The 4 mm operating shaft of a light switch slides and turns in this guide, which also holds together a 0.6 mm sheet-steel can and a 1.5 mm bracket lying on it, both with 7.1 mm holes. Taking the can's outer end face as datum, a rubber washer on the shaft strikes the guide 1.2 mm behind it with up to 100 N outward, and a push on the shaft pulls the can away from the bracket with as much. In front, the guide retains a thin cap of 15.4 mm diameter, whose skirt starts at 2.8 mm and flares to 16.1 mm there, and backs a 10 x 1 mm rubber shaft seal that the cap's roof, at 6.3 mm, must squeeze by 0.15 mm; 150,000 are needed a year.

One piece can guide, clamp and retain if its metal can be formed after fitting. That calls for a soft steel, C10C, cold headed, pierced and reamed, then zinc plated.

The bore is 4.1 mm over about 6 mm of length. The head is 17.2 mm across and 2.8 mm high, and spreads the clamping over the bracket. A 7 mm shank passes through both holes. Its tail is hollowed to 5.6 mm, so a wall of only 0.7 mm has to roll out to the 8.6 mm lip. At 100 N the lip's root, π x 7 x 0.6 mm, is sheared at about 8 MPa.

In front, a ring groove takes the cap's skirt, and the outer rim is closed over the flare, so the cap needs no fastener. The central spigot ends 5.45 mm above the can. That leaves 0.85 mm for the 1 mm seal, which is the wanted squeeze.

CAD program (CadQuery, mm):

```python
"""Bush. Z points forward, toward the cap; the can's outer end face lies at Z = CAN_H, not at 0."""

import cadquery as cq

CAN_H = 24.5
CAN_T = 0.6
BRACKET_T = 1.5
BUSH_D, BUSH_H, BUSH_Z = 17.2, 2.8, CAN_H + BRACKET_T
BUSH_BORE = 4.1
SHANK_D = 7
LIP_BORE = 5.6
LIP_D = 8.6
LIP_T = 0.6
CAP_D = 15.4
CAP_H = 4
CAP_T = 0.5
CAP_GRIP, CAP_FLARE = 1.5, 0.35  # the cap's skirt flares inside the bush's rim, which is closed over it
CAP_Z = BUSH_Z + BUSH_H - CAP_GRIP
SEAL_D = 10
SEAL_T = 1
SEAL_SQUEEZE = 0.15
SEAL_Z = CAP_Z + CAP_H - CAP_T - SEAL_T + SEAL_SQUEEZE


def turned(*corners):
    """A solid of revolution through corners (r, z)."""
    return cq.Workplane("XZ").polyline(corners).close().revolve(360, (0, 0, 0), (0, 1, 0))


def bush_outline(staked=True):
    """From the bore's mouth under the seal, round the outside, to its other end."""
    r, top, inside = BUSH_D / 2, BUSH_Z + BUSH_H, CAN_H - CAN_T
    lip = LIP_T * (LIP_D**2 - LIP_BORE**2) / (SHANK_D**2 - LIP_BORE**2)
    tail = ([(SHANK_D / 2, inside), (LIP_D / 2, inside), (LIP_D / 2, inside - LIP_T), (LIP_BORE / 2, inside - LIP_T)] if staked
            else [(SHANK_D / 2, inside - lip), (LIP_BORE / 2, inside - lip)])
    skirt = CAP_D / 2 + CAP_FLARE
    rim = ([(skirt, CAP_Z), (CAP_D / 2, top), (r - 0.4, top), (r, top - 0.4)] if staked  # closed over the cap's flare
           else [(skirt + 0.03, CAP_Z), (skirt + 0.07, top + 0.5), (r, top + 0.5)])
    return [(BUSH_BORE / 2, SEAL_Z), (SEAL_D / 2, SEAL_Z), (SEAL_D / 2 + 0.5, CAP_Z), *rim, (r, BUSH_Z + 0.2), (r - 0.2, BUSH_Z),
            (SHANK_D / 2, BUSH_Z), *tail, (LIP_BORE / 2, inside), (BUSH_BORE / 2, inside)]


staked = True

result = turned(*bush_outline(staked))
```
